- Job: round body of a pad conditioner; six diamond tiles in front, holder behind.
- Datum: centre of the back; angles from the first screw.
- Holder: flat seat, 108 mm across, with an 80 mm clamp bore in its middle; the plate matches the outer diameter.
- Three M3 screws at 0, 120 and 240° on a 96 mm circle enter 3 mm (±0.3), tightened to 0.6 Nm. Three 4 mm pins at 60, 180 and 300° on the same circle enter 2.5 mm. Changed by hand.
- Tiles: centres on an 80 mm circle every 60° from 0°. Adhesive needs a flat, keyed face out to 44.2 mm radius.
- Front no higher than 6.9 mm; mass 0.49 kg at most.
- Load 60 N through the tiles, torque 1.4 Nm.
- The pad runs 1 mm off the front and must not catch the rim.
- Slurry of pH 2 to 11, peroxide, 20 to 60 °C. No flaking coat; no front opening.
- 2,000 a year.

The screws set the thickness. The longest enters 3.3 mm, so I give full thread to 3.4 mm deep, 1.0 mm for a bottoming tap's lead, 0.8 mm of room below it and 0.8 mm of closed steel: 6 mm in all. The core holes are flat-bottomed, since a 140° drill point would leave only 0.35 mm. At 7 mm the plate would exceed both the height and the mass limit; at 6 mm it weighs 0.43 kg.

Stainless steel 316L stands the slurry with passivation alone. The plate is turned from a slice of bar and drilled from the back. The front is blasted to key the adhesive, and the back is lapped to sit flat.

The pin holes are 4.1 mm, 0.1 over the pins, so the plate slips on by hand. They are reamed 3 mm deep.

A bevel 4 mm wide and 0.7 mm deep lifts the rim away from the pad.

CAD program (CadQuery, mm):

```python
"""Carrier plate."""

from math import radians, tan
import cadquery as cq

PLATE_D = 108
PLATE_T = 6
BEVEL_W = 4  # keeps the rim from catching the pad
BEVEL_H = 0.7
EDGE_BREAK = 0.3  # on the back edge
MOUNT_PCD = 96  # outside the holder's 80 clamp bore
SCREWS = 3
THREAD_D = 3  # ISO metric M3
THREAD_PITCH = 0.5
SCREW_ENTRY = 3  # the holder's screws stand this far out of its seat, within 0.3
THREAD_DEPTH = SCREW_ENTRY + 0.4  # full thread
TAP_LEAD = 2 * THREAD_PITCH  # the longest of a DIN 2197 form E bottoming tap
TAP_DEPTH = THREAD_DEPTH + TAP_LEAD
CORE_D = THREAD_D - THREAD_PITCH
CORE_DEPTH = TAP_DEPTH + 0.8  # flat-bottomed, so that the front stays closed
PINS = SCREWS  # however the disk seats on the pins, each screw meets a thread
PIN_START = 180 / SCREWS  # degrees, midway between the screws
PIN_D = 4  # the holder's ISO 2338 pins
PIN_PLAY = 0.1  # the disk slips on and off the pins by hand
PIN_HOLE_D = PIN_D + PIN_PLAY
PIN_DEPTH = 3
PILOT_D = PIN_HOLE_D - 0.2
PILOT_DEPTH = PIN_DEPTH + 0.6
DRILL_POINT = 140
PILOT_POINT = PILOT_D / 2 / tan(radians(DRILL_POINT / 2))
MOUTH = 0.2  # chamfer at each hole


def blind_hole(d, depth, drill_d, drill_depth, point=0):
    """A drilled hole along +z, tapped or reamed to d, with a chamfered mouth."""
    return (
        cq.Workplane("XZ")
        .polyline([(0, 0), (d / 2 + MOUTH, 0), (d / 2, MOUTH), (d / 2, depth), (drill_d / 2, depth),
                   (drill_d / 2, drill_depth), (0, drill_depth + point)])
        .close()
        .revolve(360, (0, 0), (0, 1))
    )


r = PLATE_D / 2
screw_hole = blind_hole(THREAD_D, TAP_DEPTH, CORE_D, CORE_DEPTH)
pin_hole = blind_hole(PIN_HOLE_D, PIN_DEPTH, PILOT_D, PILOT_DEPTH, PILOT_POINT)
screw_holes = cq.Workplane("XY").polarArray(MOUNT_PCD / 2, 0, 360, SCREWS).eachpoint(screw_hole.val(), True)
pin_holes = cq.Workplane("XY").polarArray(MOUNT_PCD / 2, PIN_START, 360, PINS).eachpoint(pin_hole.val(), True)

plate = (
    cq.Workplane("XZ")
    .polyline([(0, 0), (r, 0), (r, PLATE_T - BEVEL_H), (r - BEVEL_W, PLATE_T), (0, PLATE_T)])
    .close()
    .revolve(360, (0, 0), (0, 1))
    .faces("<Z").edges().chamfer(EDGE_BREAK)
    .cut(screw_holes)
    .cut(pin_holes)
)

result = plate
```
